- Main tube of an electric cylinder: it ties the thrust bearing's end to the front flange and guides the piston.
- Datum: end plate's face at z = 0; front collar's face at z = 422. Both have spigots of 139.94, 4 long.
- Each end is held by twelve M8 screws on a 155 circle, the first at 15°, reaching 20 mm in. A 6 mm dowel sits at 0° on the same circle.
- Piston: guide strips for a 140 bore.
- Two keys, 19.9 wide and 12 high, at 90° and 270°. Their backs lie 71.5 from the axis. Each has five M8 threads at 74 pitch from z = 66.
- M8 x 1 switches at z = 16 and 406, at 180°. The nut's grease nipple passes z = 166, also at 180°. The upper key has a grease hole at z = 108. Air must pass in and out as the piston moves.
- Load: 100 kN either way; 228 Nm through the keys.
- Dust and coolant mist; keep it light. 200 a year.

Screws on a 155 circle settle the ends. A 170 outside over the 140 bore leaves 3.5 mm of wall on each side of an M8 thread. Between the ends nothing needs that wall, so the tube is turned down to 160 with 20 mm cones, which saves almost 6 kg. The weakest section there, at the side ports, carries 100 kN / 4,420 mm² = 23 MPa.

S355 tube is strong enough and needs little cutting. The bore is ground for the guide strips. Two slots, 20 wide and 1.5 deep, run the full length and locate the keys. The end screws straddle them.

The key screws sit in 15 mm counterbores, with 4.5 mm of wall under their heads. Further ports, closed by plugs, reach the nut's nipple and the upper key, and one takes a breather. The outside is painted against the mist.

The model, in CadQuery:

```python
"""Barrel."""

import math
import cadquery as cq


class HoleSize:
    def __init__(self, d, depth, pitch=0, through=False, reamed=False, head=0, head_depth=0):
        self.d = d
        self.depth = depth
        self.pitch = pitch
        self.through = through
        self.reamed = reamed
        self.head = head
        self.head_depth = head_depth


EDGE = 0.5  # chamfer at the mouths of tapped and reamed holes
LEAD_IN = 1  # chamfer on spigots, seats and shaft ends
DRILL_POINT = 140
SIDE, TOP, FAR_SIDE, BOTTOM = 180, 90, 0, 270  # angles about the centre line

BARREL_L = 422
M8 = (8, 1.25)
M8_FINE = (8, 1)
M10_FINE = (10, 1)
M14_FINE = (14, 1.5)
BIG_PLUG = 19
SMALL_PLUG = 14
PLUG_HEAD = 3
PORT_PLUG_D = 12
DOWEL = (6, 16)  # ISO 2338: diameter, length
DOWEL_HOLE = HoleSize(DOWEL[0], DOWEL[1] / 2 + 0.5, reamed=True)
BARREL_D, WAIST_D, BARREL_BORE = 170, 160, 140
REAR_END_L, FRONT_END_L, WAIST_CONE = 63, 52, 20
JOINT_SCREWS = 12
BARREL_CIRCLE = (BARREL_D + BARREL_BORE) / 2
BARREL_THREAD = HoleSize(M8[0], 22.5, M8[1])
SWITCH_PORT_AT, PORT_PLUG_SUNK = 16, 2.5
SWITCH_PORT = HoleSize(M8_FINE[0], (BARREL_D - BARREL_BORE) / 2 + 1, M8_FINE[1], through=True, head=PORT_PLUG_D + 1, head_depth=PORT_PLUG_SUNK + PLUG_HEAD)  # the plug's collar tightens on the floor
KEY_SCREWS = 5
KEY_SCREW_PITCH = 74
FIRST_KEY_SCREW = 66
KEY_SCREW_SEAT = 76
KEY_SCREWS_AT = [FIRST_KEY_SCREW + k * KEY_SCREW_PITCH for k in range(KEY_SCREWS)]
KEY_W = 20
KEY_FLOOR = 71.5
KEY_HOLE = HoleSize(9, BARREL_D / 2 - BARREL_BORE / 2, through=True, head=15, head_depth=BARREL_D / 2 - KEY_SCREW_SEAT)
KEY_PORT_AT, SIDE_PORT_AT = 108, 166  # near side: the nut's nipple passes it at 137 of stroke; far side: the breather
KEY_PORT = HoleSize(M14_FINE[0], 11, M14_FINE[1], through=True, head=BIG_PLUG + 1, head_depth=2)
SIDE_PORT = HoleSize(M10_FINE[0], 11, M10_FINE[1], through=True, head=SMALL_PLUG + 2, head_depth=PLUG_HEAD)
BREATHER_PORT = HoleSize(M10_FINE[0], 11, M10_FINE[1], through=True, head=SMALL_PLUG + 2, head_depth=1)


def drilled_depth(hole):
    """How far the drill's full diameter goes: past a blind thread or reamed hole, for the tool's lead."""
    return hole.depth + (0 if hole.through else 2 * hole.pitch + hole.reamed)


def drill_size(hole):
    """The nearest stock drill, in steps of 0.05."""
    return round(20 * (hole.d - hole.pitch - 0.2 * hole.reamed + 0.05 * (hole.pitch == 1.25))) / 20


def point_length(d):
    return d / 2 / math.tan(math.radians(DRILL_POINT / 2))


def drilled(hole):
    """A drilled, reamed or tapped hole with its counterbore, going down from the origin."""
    r, core, mouth = hole.d / 2, drill_size(hole) / 2, EDGE * bool(hole.pitch or hole.reamed)
    corners = [(0, 0)]
    if hole.head:
        corners += [(hole.head / 2, 0), (hole.head / 2, -hole.head_depth)]
    corners += [(r + mouth, -hole.head_depth)]
    if mouth:
        corners += [(r, -hole.head_depth - mouth)]
    corners += [(r, -hole.depth)]
    if hole.through:
        corners += [(0, -hole.depth)]
    else:
        corners += [(core, -hole.depth), (core, -drilled_depth(hole)), (0, -drilled_depth(hole) - point_length(2 * core))]
    return cq.Workplane("XZ").polyline(corners).close().revolve(360, (0, 0), (0, 1))


def polar(circle, count, first=0):
    return [on_circle(circle, first + 360 * k / count) for k in range(count)]


def on_circle(circle, angle):
    return circle / 2 * math.cos(math.radians(angle)), circle / 2 * math.sin(math.radians(angle))


def radial(hole, z, angle, r):
    """A hole that opens outward at this angle, r from the centre line."""
    return (
        drilled(hole)
        .rotate((0, 0, 0), (0, 1, 0), 90)
        .translate((r, 0, z))
        .rotate((0, 0, 0), (0, 0, 1), angle)
    )


BARREL_SCREWS = polar(BARREL_CIRCLE, JOINT_SCREWS, 180 / JOINT_SCREWS)
BARREL_DOWEL_AT = (BARREL_CIRCLE / 2, 0)

barrel = (
    cq.Workplane("XZ")
    .polyline([
        (BARREL_D / 2 - LEAD_IN, 0),
        (BARREL_D / 2, LEAD_IN),
        (BARREL_D / 2, REAR_END_L),
        (WAIST_D / 2, REAR_END_L + WAIST_CONE),
        (WAIST_D / 2, BARREL_L - FRONT_END_L - WAIST_CONE),
        (BARREL_D / 2, BARREL_L - FRONT_END_L),
        (BARREL_D / 2, BARREL_L - LEAD_IN),
        (BARREL_D / 2 - LEAD_IN, BARREL_L),
        (BARREL_BORE / 2 + LEAD_IN, BARREL_L),
        (BARREL_BORE / 2, BARREL_L - LEAD_IN),
        (BARREL_BORE / 2, LEAD_IN),
        (BARREL_BORE / 2 + LEAD_IN, 0),
    ])
    .close()
    .revolve(360, (0, 0), (0, 1))
    .cut(cq.Workplane("XY").rect(KEY_W, 2 * KEY_FLOOR).extrude(BARREL_L))
)

for angle in (TOP, BOTTOM):
    for z in KEY_SCREWS_AT:
        barrel = barrel.cut(radial(KEY_HOLE, z, angle, BARREL_D / 2))

barrel = (
    barrel
    .cut(radial(KEY_PORT, KEY_PORT_AT, TOP, WAIST_D / 2))
    .cut(radial(SIDE_PORT, SIDE_PORT_AT, SIDE, WAIST_D / 2))
    .cut(radial(BREATHER_PORT, SIDE_PORT_AT, FAR_SIDE, WAIST_D / 2))
)
for z in (SWITCH_PORT_AT, BARREL_L - SWITCH_PORT_AT):
    barrel = barrel.cut(radial(SWITCH_PORT, z, SIDE, BARREL_D / 2))

for hole, points in ((BARREL_THREAD, BARREL_SCREWS), (DOWEL_HOLE, [BARREL_DOWEL_AT])):
    front = drilled(hole)
    rear = front.rotate((0, 0, 0), (1, 0, 0), 180)
    for x, y in points:
        barrel = barrel.cut(rear.translate((x, y, 0))).cut(front.translate((x, y, BARREL_L)))

result = barrel
```
